Two cylinders, one that drives a slide and one that works a gripper, each have an end with no rod. One closure must suit both: 2,400 a year.

Both ends are alike. The bore is 16 mm, opened to 18 mm for the first 4.7 mm. An 18 x 1 mm circlip sits with its inner side 2.5 mm from the end. A 13 x 1.5 mm O-ring seals against the bore.

In the slide this piece also sets the end of the stroke. A rubber cushion, 12 mm across, lands on its inner face, which must lie 12.3 mm from the cylinder's end. It presses with up to 145 N. A 1.5 mm air passage opens at that depth and must stay open. In the gripper, the piston's screw comes no nearer than 16.8 mm from the end. Pressure reaches 8 bar, or 161 N over the bore. Keep it light, as it rides on the moving part.

The length comes first: from the circlip at 2.5 mm to the stop at 12.3 mm is 9.8 mm. In the gripper that leaves 4.5 mm to the piston's screw, so one length does for both.

It is turned from 6061-T6. A flange 17.8 mm wide and 2 mm thick bears on the circlip, and a 15.94 mm body fits the bore. The O-ring's groove has a 13.6 mm root, which squeezes the 1.5 mm cord by 20%.

To save mass, a pocket 10 mm wide and 6 mm deep is bored from the outer side. It leaves 1.8 mm of wall under the groove and a floor 3.8 mm thick. At 8 bar that floor sees 0.75 x 0.8 x 5² / 3.8² = about 1 MPa. The inner face stays flat for the cushion.

The nose tapers to 14.5 mm over its last 1.5 mm, so air enters round it even when the cushion lies against the face.

The model, in CadQuery:

```python
"""Plug."""

import cadquery as cq

BARE_ROD = 50
STROKE = 45
BLOCK_H = 20
BODY_L = 84
CLIP_EDGE = 1.5
CLIP_T = 1
PLATE_T = 4
FLANGE_D = 17.8
FLANGE_T = 2
INSERT_D = 15.94
GLAND_L = 9
NOSE_D = 14.5
NOSE_L = 1.5
STATIC_ROOT = 13.6
STATIC_Z = 4.2
STATIC_W = 2
PLUG_POCKET_D, PLUG_POCKET_DEPTH = 10, 6
PISTON_T = 5
HUB_L = 3.2
CUSHION_T = 1.5
RECESS_DEPTH = 0.5
PLATE_Z = BLOCK_H + BARE_ROD
BODY_Z = PLATE_Z + PLATE_T
CAP_Z = BODY_Z + BODY_L
CLIP_SEAT = CLIP_EDGE + CLIP_T
CUSHION_PROUD = CUSHION_T - RECESS_DEPTH
SLIDE_PISTON_Z = BODY_Z + CLIP_SEAT + GLAND_L + CUSHION_PROUD
SLIDE_PISTON_TOP = SLIDE_PISTON_Z + 2 * PISTON_T + HUB_L
PLUG_L = CAP_Z - CLIP_SEAT - (SLIDE_PISTON_TOP + CUSHION_PROUD + STROKE)


def insert_outside(length):
    """Flange, O-ring groove and nose of a gland or plug, from its outer face."""
    return [(FLANGE_D, 0), (FLANGE_D, FLANGE_T), (INSERT_D, FLANGE_T), (INSERT_D, STATIC_Z),
            (STATIC_ROOT, STATIC_Z), (STATIC_ROOT, STATIC_Z + STATIC_W), (INSERT_D, STATIC_Z + STATIC_W),
            (INSERT_D, length - NOSE_L), (NOSE_D, length)]


section = insert_outside(PLUG_L) + [(0, PLUG_L), (0, PLUG_POCKET_DEPTH), (PLUG_POCKET_D, PLUG_POCKET_DEPTH), (PLUG_POCKET_D, 0)]

result = (
    cq.Workplane("XZ")
    .polyline([(d / 2, z) for d, z in section])
    .close()
    .revolve(360, (0, 0, 0), (0, 1, 0))
)
```
